A robot arm's shoulder gearbox turns its upper arm through this piece, with up to 50 N m. From the outer face of a 25 × 37 × 7 mm support bearing, the gearbox's face is 86 mm back; its shaft is 14 mm across and 30 mm long, with a 5 mm key 25 mm long and an M5 thread in its end. The arm's face is 26.5 mm ahead, with six M5 screws on a 48 mm circle and a 30 mm recess, behind a 66 mm opening. Five cables curl round the piece between bearing and arm. A stop dog, 10 mm thick with a 25.4 mm bore, sits 72.5 mm back; its 5.7 mm tab reaches in to 9.3 mm radius, and its M5 clamp screw must reach the shaft. A home switch looks for an M4 screw head at 24.5 mm radius. Seen from the arm and counted anticlockwise from the key, this screw is at 60°, the dog's screw at 90° and its tab at 180°; the arm's six screws start at 30°. The piece is pushed in from the arm's side and must come out again. Yearly need: 20.

Since it goes in through the bearing, everything behind the bearing's outer face must pass a 25 mm bore. The journal is therefore a plain 25 mm for 83 mm, and the shoulder, neck and 58 mm flange are all on the arm's side. The neck is only 28.5 mm across, which leaves the cables their room.

I turn it from 7075-T6. The key stands 2 mm out of the shaft and presses with 50 / 0.007 = 7.1 kN on 20 × 2 mm, or 179 MPa, which this alloy bears. The 25/19 mm tube sees about 24 MPa in torsion.

The 14 mm bore ends 0.3 mm short of the shaft's end. A washer screwed to the shaft thus keeps the hub on with a little float and doesn't clamp it against the gearbox's bearings. The 19 mm bore beyond lets washer and screw in. The dog's slot is open at the hub's end, so the hub slides into the waiting dog. The flange is 7 mm thick and tapped through.

The model, in build123d:

```python
"""J2 hub."""

import math
from collections import namedtuple
from build123d import *

PLAY = 0.2  # on the diameter, between the spigot and the arm's recess
CHAMFER = 0.5
PITCH = {3: 0.5, 4: 0.7, 5: 0.8, 6: 1}
CLEARANCE = {3: 3.4, 4: 4.5, 5: 5.5, 6: 6.6}
Gearbox = namedtuple("Gearbox", "d length ratio grams output")
Output = namedtuple("Output", "pilot shaft length key key_length key_from key_in_shaft key_in_hub holes centre")
Bearing = namedtuple("Bearing", "name bore outside width inner_ring shoulder")
NEMA23_SQUARE = 47.14
LARGE_OUTPUT = Output(38.1, 14, 30, 5, 25, 3.5, 3, 2.3, NEMA23_SQUARE / math.sqrt(2), 5)
SMALL_OUTPUT = Output(22, 10, 27, 3, 22, 3.5, 1.8, 1.4, 14, 4)
SHORT_OUTPUT = SMALL_OUTPUT._replace(length=19, key_length=8, key_from=10, centre=None)
GEARBOXES = {
    "J1": Gearbox(56, 58, 50, 720, LARGE_OUTPUT),
    "J2": Gearbox(56, 58, 50, 720, LARGE_OUTPUT),
    "J3": Gearbox(42, 44, 50, 330, SMALL_OUTPUT),
    "J4": Gearbox(36, 38, 19, 190, SHORT_OUTPUT),
}
B6805 = Bearing("6805", 25, 37, 7, 28.8, 34)
HUB_BORE = 19
HUB_NECK_D = 28.5
HUB_END = 3
HUB_FLANGE_D, HUB_FLANGE_T, HUB_REACH, HUB_SPIGOT_D, HUB_SPIGOT_H = 58, 7, 26.5, 30, 2.5
END_FLOAT = 0.3
FLAG_R = 24.5
FLAG_ANGLE = {"J2": 60, "J3": 70}
YOKE_L = 86
YOKE_CLAMP_X = {"J2": -72.5, "J3": -69}
DOG_T = 10
DOG_SLOT_W = 6
DOG_SLOT_R = 9
EAR_CIRCLE = 48
X, Y, Z = Vector(1, 0, 0), Vector(0, 1, 0), Vector(0, 0, 1)
CUT = Mode.SUBTRACT
HANGING = (Align.CENTER, Align.CENTER, Align.MAX)


def at(x, y, z, out=Z, across=None):
    """A place whose z points out of the work: the way a screw's head faces."""
    return Location(Plane((x, y, z), x_dir=across or (Y if abs(out.X) > 0.9 else X), z_dir=out))


def polar(radius, degrees):
    return radius * math.cos(math.radians(degrees)), radius * math.sin(math.radians(degrees))


def ring(radius, count, start=45):
    return [polar(radius, start + 360 * k / count) for k in range(count)]


HUB_HOLES = [at(x, y, HUB_REACH) for x, y in ring(EAR_CIRCLE / 2, 6, 30)]
HUB_FLAGS = {joint: at(*polar(FLAG_R, angle), HUB_REACH - HUB_FLANGE_T, -Z) for joint, angle in FLAG_ANGLE.items()}


def block(xs, ys, zs, mode=Mode.ADD):
    """A box between two values on each axis."""
    with Locations((sum(xs) / 2, sum(ys) / 2, sum(zs) / 2)):
        Box(*(abs(b - a) for a, b in (xs, ys, zs)), mode=mode)


def both(half):
    return -half, half


def holes(places, d, depth):
    with Locations(*places):
        Cylinder(d / 2, depth, align=HANGING, mode=CUT)


def tapped_holes(places, thread, depth, blind=False):
    """A blind hole is drilled three pitches deeper than its thread."""
    holes(places, thread, depth)
    if blind:
        holes(places, thread - PITCH[thread], depth + 3 * PITCH[thread])


def stepped(steps, bore=False):
    """Radius and z of each corner of a turned outline; steps are (diameter, from, to), and their exposed corners are chamfered."""
    way, points = -1 if bore else 1, []
    for k, (d, start, end) in enumerate(steps):
        for z, inward, neighbour in ((start, 1, k - 1), (end, -1, k + 1)):
            size = CHAMFER
            if 0 <= neighbour < len(steps):
                proud = way * (d - steps[neighbour][0]) / 2
                size = 0 if bore and d < HUB_BORE else proud if proud < 2 * CHAMFER else CHAMFER  # the inner end of a reamed bore stays sharp
            points += [(d / 2 - way * size, z), (d / 2, z + inward * size)][::inward] if size > 0 else [(d / 2, z)]
    return list(dict.fromkeys((round(r, 3), round(z, 3)) for r, z in points))


def turned_section(outside, bore=None):
    """Half the section of a turned piece, to be revolved about z."""
    inside = stepped(bore, True) if bore else [(0, outside[0][1]), (0, outside[-1][2])]
    with BuildSketch(Plane.XZ) as section:
        Polygon(*stepped(outside), *inside[::-1], align=None)
    return section.sketch


JOURNAL = B6805.bore
HUB_HEAD = [(HUB_NECK_D, 0, HUB_REACH - HUB_FLANGE_T), (HUB_FLANGE_D, HUB_REACH - HUB_FLANGE_T, HUB_REACH), (HUB_SPIGOT_D - PLAY, HUB_REACH, HUB_REACH + HUB_SPIGOT_H)]
J2_HUB_OUTSIDE = [(JOURNAL, HUB_END - YOKE_L, 0), *HUB_HEAD]


def keyed_bore(outside, output, step):
    """A hub's bore: reamed for the gearbox's shaft, and opened out from the step on."""
    return [(output.shaft, outside[0][1], step), (HUB_BORE, step, outside[-1][2])]


J2_HUB_BORE = keyed_bore(J2_HUB_OUTSIDE, LARGE_OUTPUT, LARGE_OUTPUT.length - END_FLOAT - YOKE_L)


def clamp_hole(z):
    return at(0, JOURNAL / 2, z, Y)


def dog_slot(bore, clamp_z):
    """The middles of the slot's round ends: it is open at the hub's end."""
    return bore[0][1] - DOG_SLOT_W, clamp_z + DOG_T / 2


def keyways_and_clamp(bore, output, clamp_z):
    """DIN 6885 keyway toward +x, the slot for the dog's tab toward -x, and the clamp screw's way toward +y."""
    start, end = dog_slot(bore, clamp_z)
    block((0, output.shaft / 2 + output.key_in_hub), both(output.key / 2), bore[0][1:], CUT)
    with BuildSketch(at(-DOG_SLOT_R, 0, (start + end) / 2, -X, Z), mode=Mode.PRIVATE) as slot:
        SlotCenterToCenter(end - start, DOG_SLOT_W)
    extrude(slot.sketch, JOURNAL, mode=CUT)
    holes([clamp_hole(clamp_z)], CLEARANCE[5], JOURNAL / 2)


joint = "J2"
outside = J2_HUB_OUTSIDE
bore = J2_HUB_BORE

with BuildPart() as hub:
    revolve(turned_section(outside, bore))
    keyways_and_clamp(bore, GEARBOXES[joint].output, YOKE_CLAMP_X[joint])
    tapped_holes(HUB_HOLES, 5, HUB_FLANGE_T)
    tapped_holes([HUB_FLAGS[joint]], 4, HUB_FLANGE_T)

result = hub.part
```
